Two upright plates, 22 mm apart, carry each folding leg of a drone. This part is one of them.

Datum: the leg's pivot; x outwards, y away from the belly, which lies at y = -18 mm.

- M2.5 screw into the pivot post at (0, 0)
- M2.5 screws into the two mounting blocks at (±16, -14.5) mm
- M2.5 screws into the leg's catch at (10.1, 54.9) and (3.8, 57.8) mm
- A 5 mm lock pin at (17.75, 38.1) mm
- The blocks' feet and screws lie between x = -12 and 12 mm, up to y = -11 mm
- Hard landing: 595 N on the pin and 541 N on the pivot post, each shared by two plates, and 465 N on the outer block screw
- Height limit: y = 75 mm, set by the carrying case
- Outdoor use; 12,000 a year

All the landing forces act in the plane of this plate, which suits a thin laminate. I rout it from 2 mm carbon/epoxy sheet.

Bearing on the lock pin is 595 / (2 × 5 × 2) = 30 MPa. The hole is 5.1 mm, for a close slide fit, and its centre lies 8.2 mm from the nearest edge. The outer block screw bears harder: 465 / (2.5 × 2) = 93 MPa, still low against about 400 MPa for this sheet.

The plate stands on two tabs, one at each block. Between them, a 25 mm wide notch rises to y = -10 mm and clears the feet of the blocks.

From there the outline runs up past the pivot, pin and catch screws, and ends at about y = 63 mm. A window between pivot and pin saves mass. The pattern is flat and drilled straight through, so the same piece fits either side of a leg.

The model, in build123d:

```python
"""Leg cheek."""

import math
from build123d import *

PLATE = 2  # every flat piece
CLEAR_D = 2.7
CORNER_R = 1.8  # routed corners
SOCKET_W = 22
CLIP_SCREWS = (14, 21)  # behind the tube's axis
LEG_RISE = 18
LEG_FOLD, LEG_CLIP_AT = 65, 54  # the clip stops the leg where its lock pin goes in, and keeps it from rattling
BLOCK_H = LEG_RISE - SOCKET_W / 2  # the folded leg's socket stops on the outer block
BLOCK_NOSE = 16
CHEEK = [(12.5, -18), (19.5, -18), (23, -11), (23, -2), (20.5, 1), (22, 28), (26, 33), (26, 42), (22.5, 54.5), (16, 57), (1.5, 63.5), (-3, 61), (-3.5, 54),
         (1.5, 43), (-0.5, 36), (-3.5, 33.5), (-9, 15), (-8.5, 11), (-11.5, 1), (-20, -7), (-20, -18), (-12.5, -18), (-12.5, -10), (12.5, -10)]
CHEEK_WINDOW = [(1, 9), (9, 9), (13, 13), (13.5, 29), (10, 34), (5.5, 33), (-1, 13)]
LOCK_AT = 42  # from the pivot
LOCK_CHEEK_D = 5.1


def sin(angle):
    return math.sin(math.radians(angle))


def cos(angle):
    return math.cos(math.radians(angle))


def routed(points):
    """A polygon with routed corners."""
    with BuildSketch() as shape:
        with BuildLine():
            Polyline(*points, close=True)
        make_face()
        fillet(shape.vertices(), CORNER_R)
    return shape.sketch


LEG_CLIP = Rot(0, 0, LEG_FOLD) * Pos(LEG_CLIP_AT, 0) * Rot(0, 0, 180)  # in the plane of the cheeks
LEG_LOCK = (LOCK_AT * cos(LEG_FOLD), LOCK_AT * sin(LEG_FOLD))


def clip_holes(clips):
    return [tuple((clip * Pos(0, -back)).position)[:2] for clip in clips for back in CLIP_SCREWS]


EAR_HOLES = [(side * BLOCK_NOSE, BLOCK_H / 2 - LEG_RISE) for side in (1, -1)]


def leg_cheek_layout():
    return routed(CHEEK), {"window": (routed(CHEEK_WINDOW), [Pos()])}, {CLEAR_D: EAR_HOLES + clip_holes([LEG_CLIP]) + [(0, 0)], LOCK_CHEEK_D: [LEG_LOCK]}


def flat_piece(outline, windows, holes):
    with BuildPart() as plate:
        with BuildSketch():
            add(outline)
            for shape, places in windows.values():
                with Locations(*places):
                    add(shape, mode=Mode.SUBTRACT)
        extrude(amount=PLATE, dir=(0, 0, 1))
        for d, centres in holes.items():
            with Locations(*centres):
                Hole(d / 2)
    return plate.part


result = flat_piece(*leg_cheek_layout())
```
